Between the roll reducer and wrist housing of a robot arm we need a hollow link, 50 a year. Datum: the reducer's output face, z = 0, on the roll axis.

The output is 97 mm across, stands 3 mm proud of the reducer's still housing, 2 mm of it for use as a pilot, and has twelve M5 on 72. Round it lies the elbow housing's 150 mm bore, whose rim is at z = -1; the link must turn clear of both housings. A cable liner sits in it with a 44 × 3 mm collar on the output face, to be clamped. The wrist housing's face is at z = 285: a 120 mm bore 4 deep, eight M6 on 142 starting at 22.5°, and a 6 mm pin 71 mm out at 0°. A 4 mm bracket with a 128 mm bore goes behind two of those screws.

Five leads coil inside at radius 30, up to a rubber disc, 113.2 across and 20 thick, that starts at z = 249 and needs a shoulder. A crash bends the link with about 3.5 kN·m.

The leads' coil and the screws' heads need room inside, so this is a wide, thin tube: 106 mm outside and 90 mm inside at its neck. There 3.5 kN·m over a section modulus of 56 cm³ gives 62 MPa, well under the 165 MPa or so at which A356-T6 yields. That leaves aluminium the right choice for a link that the joints behind must carry.

It is sand cast lying down round one core, then turned at both ends, where the fits are. The heel has a 97 mm recess, 2 mm deep, and an 11 mm web that takes the M5 screws and clamps the liner's collar. At the front an 11 mm flange, 156 mm across, carries a 120 mm spigot and a slot for the pin, which only sets the angle.

Behind the flange the tube is turned to 127 mm for the bracket. The mouth is bored to 112 mm, so the rubber disc is squeezed by 1.2 mm across, and it rests on the shoulder where the bore ends.

The part in build123d (millimetres):

```python
"""Forearm tube."""

import functools
import math
from collections import namedtuple
from build123d import *

Holes = namedtuple("Holes", "face spots d depth kind sink pitch", defaults=("drill", None, None))
Reducer = namedtuple("Reducer", "od flange pcd n screw body depth rise out_d out_pcd out_n out_screw ratio")
WAYS = {"+X": (1, 0, 0), "-X": (-1, 0, 0), "+Y": (0, 1, 0), "-Y": (0, -1, 0), "+Z": (0, 0, 1), "-Z": (0, 0, -1)}
CENTRE = [(0, 0)]


def facing(way, x=0, y=0, z=0):
    """The plane through a point that looks along an axis."""
    return Plane((x, y, z), x_dir=(0, 1, 0) if way[1] == "X" else (1, 0, 0), z_dir=WAYS[way])


def polar(r, angle, x=0, y=0):
    return x + r * math.cos(math.radians(angle)), y + r * math.sin(math.radians(angle))


def circle_of(pcd, n, start=0):
    return [polar(pcd / 2, start + 360 * k / n) for k in range(n)]


def stepped(z, *steps):
    """The (diameter, z) line of a turned face that starts at z and runs through steps of (diameter, end)."""
    starts = [z, *(end for _, end in steps)]
    return [point for (d, end), start in zip(steps, starts) for point in ((d, start), (d, end))]


PITCH = {3: 0.5, 4: 0.7, 5: 0.8, 6: 1, 8: 1.25, 10: 1.5, 12: 1.75, 16: 2, 20: 2.5}
TAP_DRILL = {3: 2.5, 4: 3.3, 5: 4.2, 6: 5, 8: 6.8, 10: 8.5, 12: 10.2, 16: 14, 20: 17.5}
CLEAR = {3: 3.4, 4: 4.5, 5: 5.5, 6: 6.6, 8: 9, 10: 11, 12: 13.5, 16: 18, 20: 22}
LEAD = 0.5  # lead-in of seats and spigots
STOCK = 2  # left on castings for machining
ROLL_SW = Reducer(147, 11, 132, 12, 5, 115, 32.5, 25, 97, 72, 12, 5, 50)
FIT = 0.04  # on the diameter: the play of a pilot, h7 in H7


def spigot(d):
    return d - FIT


def output_holes(unit, face, depth, sink=None):
    return Holes(face, circle_of(unit.out_pcd, unit.out_n), CLEAR[unit.out_screw], depth, "drill", sink)


def zero_hole(face):
    """Each axis has two, one in either link: the two pins of the mastering gauge enter them only at the axis's zero."""
    return Holes(face, CENTRE, 4, 6, "ream")


DOWEL_SLOT = 2
ROLL_SEAT = 195
LINER_BORE = 28
LINER_COLLAR = 44
TUBE_START, WRIST_START = ROLL_SEAT + ROLL_SW.rise, 505
FORE_L, FORE_WEB, FORE_FLANGE_D, FORE_FLANGE_T, FORE_SPIGOT, FORE_PCD = WRIST_START - TUBE_START, 11, 156, 11, 120, 142
FORE_HEEL, FORE_NECK, FORE_NECK_Z, FORE_FRONT, FORE_RELIEF, FORE_RELIEF_L, FORE_WALL, OUTPUT_PILOT = 146, 106, 48, 130, 127, 12, 8, 2
FORE_MOUTH = 106
FORE_SEAT = 112
FORE_CLAMP_Z = FORE_L - 36
FORE_OUTPUT_HOLES = output_holes(ROLL_SW, facing("+Z", z=FORE_WEB), FORE_WEB)
FORE_SPOT_FACES = Holes(facing("+Z", z=FORE_WEB + STOCK), circle_of(ROLL_SW.out_pcd / 2, ROLL_SW.out_n), 50, STOCK, "mill")  # plunged, for the screws' heads
FORE_FLANGE_HOLES = Holes(facing("+Z", z=FORE_L), circle_of(FORE_PCD, 8, 22.5), CLEAR[6], FORE_FLANGE_T)
FORE_DOWEL = Holes(FORE_FLANGE_HOLES.face, [(FORE_PCD / 2, 0)], 6, FORE_FLANGE_T, "dowel")
FORE_ZERO = zero_hole(facing("-X", -FORE_HEEL / 2, z=3))
DOWN = (Align.CENTER, Align.CENTER, Align.MAX)
CUT = Mode.SUBTRACT


def tap_drill(holes):
    return holes.d - holes.pitch if holes.pitch else TAP_DRILL[holes.d]


def tap_run(holes):
    """How far the tap drill goes past the thread."""
    return 3 * (holes.pitch or PITCH[holes.d])


def slot_ends(holes):
    spot = Vector(holes.spots[-1])
    return [spot + spot.normalized() * end * DOWEL_SLOT / 2 for end in (1, -1)]


def drill(*patterns):
    for holes in patterns:
        if holes.kind == "dowel":
            with BuildSketch(holes.face) as slot:
                SlotCenterPoint(holes.spots[-1], slot_ends(holes)[0], holes.d)
            extrude(slot.sketch, amount=-holes.depth, mode=CUT)
            holes = holes._replace(spots=holes.spots[:-1])
        if not holes.spots:
            continue
        with Locations(*(Location(holes.face) * Pos(x, y) for x, y in holes.spots)):
            Cylinder(holes.d / 2, holes.depth, align=DOWN, mode=CUT)
            if holes.kind == "tap":
                Cylinder(tap_drill(holes) / 2, holes.depth + tap_run(holes), align=DOWN, mode=CUT)
            if holes.kind == "bore":
                Cone(holes.d / 2, holes.d / 2 + LEAD, LEAD, align=DOWN, mode=CUT)
            if holes.sink:
                Cylinder(holes.sink[0] / 2, holes.sink[1], align=DOWN, mode=CUT)
            if holes.kind == "jig":
                with Locations((0, 0, -holes.sink[1])):
                    Cone(0, holes.sink[0] / 2, holes.sink[0] / 2 / math.tan(math.radians(59)), align=DOWN, mode=CUT)


def outline_of(outside, inside=(), edge=0.4):
    """The half section (radius, z) of a turned piece from the (diameter, z) lines of its outside and bore, with its square edges chamfered."""
    loop = [(d / 2, z) for d, z in [*outside, *(inside[::-1] or [(0, outside[-1][1]), (0, outside[0][1])])]]
    out = []
    for before, here, after in zip(loop[-1:] + loop[:-1], loop, loop[1:] + loop[:1]):
        a, b = Vector(here) - Vector(before), Vector(after) - Vector(here)
        if edge and here[0] and min(a.length, b.length) > 2.2 * edge and a.normalized().cross(b.normalized()).Z > 0.99:
            out += [tuple(Vector(here) - a.normalized() * edge)[:2], tuple(Vector(here) + b.normalized() * edge)[:2]]
        else:
            out.append(here)
    return out


def turn(outside, inside=(), edge=0.4, face=Plane.XY, mode=Mode.ADD):
    with BuildSketch(Plane(face.origin, x_dir=face.x_dir, z_dir=-face.y_dir)) as half:
        Polygon(*outline_of(outside, inside, edge), align=None)
    revolve(half.sketch, Axis(face.origin, face.z_dir), mode=mode)


@functools.cache
def forearm_skin():
    back = FORE_L - FORE_FLANGE_T - STOCK
    with BuildPart() as skin:
        with BuildSketch(Plane.XZ):
            with BuildLine():
                rest = Polyline((FORE_NECK / 2, FORE_NECK_Z), (FORE_FRONT / 2, back), (FORE_FLANGE_D / 2 + STOCK, back), (FORE_FLANGE_D / 2 + STOCK, FORE_L + 3 + STOCK), (0, FORE_L + 3 + STOCK),
                                (0, -OUTPUT_PILOT - STOCK), (FORE_HEEL / 2 + STOCK, -OUTPUT_PILOT - STOCK), (FORE_HEEL / 2 + STOCK, 7), (FORE_HEEL / 2 - 1, 8))
                RadiusArc(rest @ 1, rest @ 0, 48)
            make_face()
        revolve(axis=Axis.Z)
    return skin.part


@functools.cache
def forearm_room():
    bore = FORE_NECK - 2 * FORE_WALL
    with BuildPart() as room:
        turn([(LINER_BORE, -OUTPUT_PILOT - STOCK), (LINER_BORE, FORE_WEB + STOCK), (bore, FORE_WEB + STOCK), (bore, FORE_NECK_Z), (FORE_MOUTH, FORE_L - 40), (FORE_MOUTH, FORE_L + 3 + STOCK)], edge=0)
    return room.part


FORE_HEEL_LINE = stepped(-OUTPUT_PILOT, (FORE_HEEL, 8))
FORE_HEEL_BORE = stepped(-OUTPUT_PILOT, (ROLL_SW.out_d, 0), (LINER_COLLAR + 0.4, 3), (LINER_BORE + 2 * STOCK, FORE_WEB + STOCK))
FORE_FLANGE_LINE = stepped(FORE_L - FORE_FLANGE_T, (FORE_FLANGE_D, FORE_L), (spigot(FORE_SPIGOT), FORE_L + 3))
FORE_SEAT_LINE = [*stepped(FORE_CLAMP_Z, (FORE_SEAT, FORE_L + 1)), (FORE_SEAT + 2, FORE_L + 3)]

back = FORE_L - FORE_FLANGE_T
with BuildPart() as tube:
    add(forearm_skin())
    add(forearm_room(), mode=CUT)
    turn([*FORE_HEEL_LINE, (FORE_FLANGE_D + 10, 8), (FORE_FLANGE_D + 10, back - FORE_RELIEF_L), (FORE_RELIEF, back - FORE_RELIEF_L), (FORE_RELIEF, back), *FORE_FLANGE_LINE],
         FORE_HEEL_BORE + [(1, FORE_WEB + STOCK), (1, FORE_CLAMP_Z), *FORE_SEAT_LINE], mode=Mode.INTERSECT)
    drill(FORE_SPOT_FACES, FORE_OUTPUT_HOLES, FORE_FLANGE_HOLES, FORE_DOWEL, FORE_ZERO)

result = tube.part
```
